- Closes the underside of a drone's hollow front arm over its wires, and helps the arm resist twist.
- Datum: hinge axis at the arm's underside, x toward the rotor, z up into the arm.
- The channel is 8.4 mm wide between its walls; from x 63.5 it widens to 10 mm at the pod, but all its ribs end 3.4 mm from the middle. It is free from the hinge knuckle at x 7.5 to the motor pod at x 72.
- Each wall has ribs 2 wide and 0.8 proud, at x 12, 26, 40, 54 and 68.
- The arm is 11 mm high with 1.1 mm walls. From x 12.4 to 54.6 a groove in its top lowers the channel's roof to z 6.9.
- 3 mm bosses for 1.4 mm screws stand at x 17 and 57.5. This part meets z 2.4 at both; at the second a lamp board lies between.
- The lamp faces down at x 62.1 and must shine out.
- Wires lie above z 2.5 beside the bosses. Toward the knuckle they dip to about z 1.3 at x 8, some 2.2 mm off the middle.
- Load: 10 N sideways at a foot 27 mm below the arm's underside, so 33 mm below its middle: about 0.33 N·m of twist.
- Screw heads (2.7 mm) must not stand out below.
- 60,000 a year.

A flat lid on two screws would let the arm's walls slide along it, and the arm would twist like an open channel. This cover therefore locks to the walls along its length.

It is an ABS moulding, 8.2 mm wide and 64.4 mm long, with a 1.1 mm floor and two rims 2.2 mm high and 1 mm thick. Each rim has five notches that drop over the arm's ribs, with 0.1 mm of play on each flank and a lead-in. Under the groove the closed box is about 9.4 x 6.9 mm between the middles of its walls. With these 65 mm² enclosed, 0.33 N·m gives a shear flow of 2.5 N/mm, or near 36 N on each rib at 14 mm pitch.

Two cups, 4.8 mm across, rise to z 2.4 and sink the screw heads flush. The rims stay below the wires there; near the hinge the wires come down between them. A 2.6 mm hole lets the lamp shine through.

It is symmetrical about its length, so one mould serves both sides of the craft.

CAD program (build123d, mm):

```python
"""Front arm cover."""

import math
from build123d import *

THIN = 1.1
DRAFT = 0.8
LEAST_DRAFT = 0.55
SMALL, SHELL, HINGE = 1.4, 1.7, 2.2  # thread-forming screws
CLEAR = {SMALL: 1.6, SHELL: 1.9, HINGE: 2.4}
LEAD_IN = 0.3
FRONT = dict(pivot=(32.5, -26), angle=-37.5, length=82.5, z=27.3, fold=121, knuckle=7.6, peg=270, past=2, foot=0)
ARM_HALF = 5.3
COVER_SCREW, LED_BACK, LED_AHEAD = 17, 25, 4.6  # screw from the hinge, LED board's screw from the rotor, LED from that screw
CUP_TOP = 2.4
SHEAR_RIB, SHEAR_PLAY, COVER_RIM, COVER_RIM_T = (2, 0.8), 0.1, 2.2, 1  # a rib's width and height off the wall, the play on each flank; a rim's height and thickness
SHEAR_RIBS, RIB_FROM, RIB_BACK = 5, 12, 14.5  # ribs on a wall: their number, the first from the hinge, the last from the rotor


def tan(degrees):
    return math.tan(math.radians(degrees))


def both(half):
    """A closed outline from its half at +x."""
    return [*half, *[(-x, y) for x, y in reversed(half) if x]]


def rect(a0, a1, b0, b1):
    return [(a0, b0), (a1, b0), (a1, b1), (a0, b1)]


def spot(point, level, axis):
    """A sketch point in space: sketches across x are (y, z), across y (x, z), across z (x, y)."""
    a, b = point
    return Vector({"x": (level, a, b), "y": (a, level, b), "z": (a, b, level)}[axis])


def inset(points, by):
    """The outline with each side moved inward."""
    ring = [Vector(*p) for p in points]
    way = math.copysign(1, sum(a.cross(b).Z for a, b in zip(ring, ring[1:] + ring[:1])))
    normals = [Vector(0, 0, way).cross((b - a).normalized()) for a, b in zip(ring, ring[1:] + ring[:1])]
    return [tuple(p + (m + n) * (by / (1 + m.dot(n))))[:2] for p, m, n in zip(ring, normals[-1:] + normals, normals)]


def ruled(levels, axis="z"):
    """A straight loft through (level, outline) rows, whose flat sides are true planes."""
    rings = [[spot(p, level, axis) for p in points] for level, points in levels]
    faces = [Face(Wire.make_polygon(ring)) for ring in (rings[0], rings[-1])]
    for low, high in zip(rings, rings[1:]):
        for a, b, c, d in zip(low, low[1:] + low[:1], high[1:] + high[:1], high):
            flat = abs((b - a).cross(d - a).normalized().dot(c - a)) < 1e-8
            faces.append(Face(Wire.make_polygon([a, b, c, d])) if flat else Face.make_surface_from_curves(Edge.make_line(a, b), Edge.make_line(d, c)))
    return Solid(Shell(faces)).fix()


def prism(points, start, end, draft=DRAFT, axis="z"):
    """The outline at start, narrowing by the draft toward end."""
    return ruled([(start, points), (end, inset(points, abs(end - start) * tan(draft)))], axis)


def cone(at, d, start, end, draft=DRAFT, axis="z"):
    """Diameter d at start, narrowing by the draft toward end."""
    a, b = spot(at, start, axis), spot(at, end, axis)
    plane, h = Plane(a, z_dir=b - a), abs(end - start)
    return Solid.make_cone(d / 2, d / 2 - h * tan(draft), h, plane) if draft else Solid.make_cylinder(d / 2, h, plane)


def pad(points, start, end, draft=DRAFT, axis="z"):
    add(prism(points, start, end, draft, axis))


def pocket(points, start, end, draft=DRAFT, axis="z"):
    add(prism(points, start, end, draft, axis), mode=Mode.SUBTRACT)


def bosses(spots, d, tip, root, draft=DRAFT, axis="z"):
    """Round bosses, d across at the tip."""
    add([cone(at, d, tip, root, -draft, axis) for at in spots])


def holes(spots, d, start, end, draft=0, axis="z"):
    add([cone(at, d, start, end, draft, axis) for at in spots], mode=Mode.SUBTRACT)


def shear_ribs(arm):
    """Where the ribs stand along the arm."""
    pitch = (arm["length"] - RIB_BACK - RIB_FROM) / (SHEAR_RIBS - 1)
    return [RIB_FROM + k * pitch for k in range(SHEAR_RIBS)]


arm = FRONT

end, half = arm["length"], ARM_HALF - THIN - 0.1
screws = [(COVER_SCREW, 0), (end - LED_BACK, 0)]
inner, foot = half - COVER_RIM_T, SHEAR_RIB[0] / 2 + SHEAR_PLAY
neck = foot + (COVER_RIM - LEAD_IN) * tan(LEAST_DRAFT)
notch = both([(foot, 0), (neck, COVER_RIM - LEAD_IN), (neck + LEAD_IN, COVER_RIM)])
with BuildPart() as cover:
    pad(rect(7.5, end - 10.6, -half, half), 0, COVER_RIM, 0)
    pocket(rect(0, end, -inner, inner), THIN, COVER_RIM, 0)
    for side in (1, -1):  # notches in the rims, with a lead-in
        for x in shear_ribs(arm):
            pocket([(x + a, z) for a, z in notch], side * inner, side * ARM_HALF, 0, "y")
    bosses(screws, 4.8, CUP_TOP, THIN - 0.1, 0)
    holes(screws, 3, 0, CUP_TOP - THIN)
    holes(screws, CLEAR[SMALL], 0, CUP_TOP)
    holes([(end - LED_BACK + LED_AHEAD, 0)], 2.6, 0, THIN)

result = cover.part
```
